Spray from a drone leaves a disc spinning at 12,000 rpm under each rotor. A guard above the disc must keep the rotor's wash off the liquid on it, without catching the spray that leaves the rim.

Take the underside of the liquid collar above as z 0, and the spindle as the axis.

1. The collar is 45 mm in diameter. Two M3 screws pass up through it at y ±16.
2. The spindle is 6 mm in diameter.
3. Liquid falls from a 4.5 mm port at x 12.
4. The disc is 76 mm in diameter. Its plate's upper face is at z -16, its ribs reach z -14.5, and a 10 mm hub reaches z -9.
5. It meets crop chemicals all day and an occasional knock from plants.

Make 1,600 a year.

Acetal resists most crop chemicals and stays tough in a thin wall. At 1,600 a year a simple two-part mould pays. The shape is a shallow bell with an even 2 mm wall, parted at the rim, and it has no undercuts.

The flat top is 65 mm across inside its rounded edge and lies against the collar. From there the wall slopes out to 88 mm, so the mould releases easily and the rim stands about 4 mm outside the disc.

The rim ends at z -14. That is 0.5 mm above the ribs and 2 mm above the disc's plate, so the disc is covered from above while the spray leaves below the edge.

The top has a 10 mm hole round the spindle and two 3.4 mm screw holes. The 7 mm hole under the liquid's port is wider than the port, so the falling stream does not touch its edge.

The part in CadQuery (millimetres):

```python
"""Shroud."""

import math
import cadquery as cq

BOTH = (1, -1)


def tan(degrees):
    return math.tan(math.radians(degrees))


FEED_WELL = 8
FEED_DROP = 12
FEED_SCREWS = [(0, s * 16) for s in BOTH]
SHROUD_TOP_D = 68
SHROUD_D = 88
SHROUD_H = 14
SHROUD_WALL = 2


def shroud_profile(inset):
    lean = math.degrees(math.atan2((SHROUD_D - SHROUD_TOP_D) / 2, SHROUD_H - 2))
    return [
        (0, -inset),
        (SHROUD_TOP_D / 2 - inset * tan((90 - lean) / 2), -inset),
        (SHROUD_D / 2 - inset * tan((90 - lean) / 2) - inset / 2 - 0.05, 2 - SHROUD_H - inset / 2),
        (SHROUD_D / 2 - inset * 0.9, -SHROUD_H),
        (0, -SHROUD_H),
    ]


def spun(inset):
    """Revolves the shroud profile about the z axis and rounds its top edge."""
    return (
        cq.Workplane("XZ")
        .polyline(shroud_profile(inset))
        .close()
        .revolve(360, (0, 0, 0), (0, 1, 0))
        .faces(">Z")
        .edges()
        .fillet(3 - inset)
    )


shroud = (
    spun(0)
    .cut(spun(SHROUD_WALL))
    .faces(">Z")
    .workplane(origin=(0, 0, 0))
    .pushPoints([(0, 0)])
    .hole(FEED_WELL + 2)
    .pushPoints([(FEED_DROP, 0)])
    .hole(7)
    .pushPoints(FEED_SCREWS)
    .hole(3.4)
)

result = shroud
```
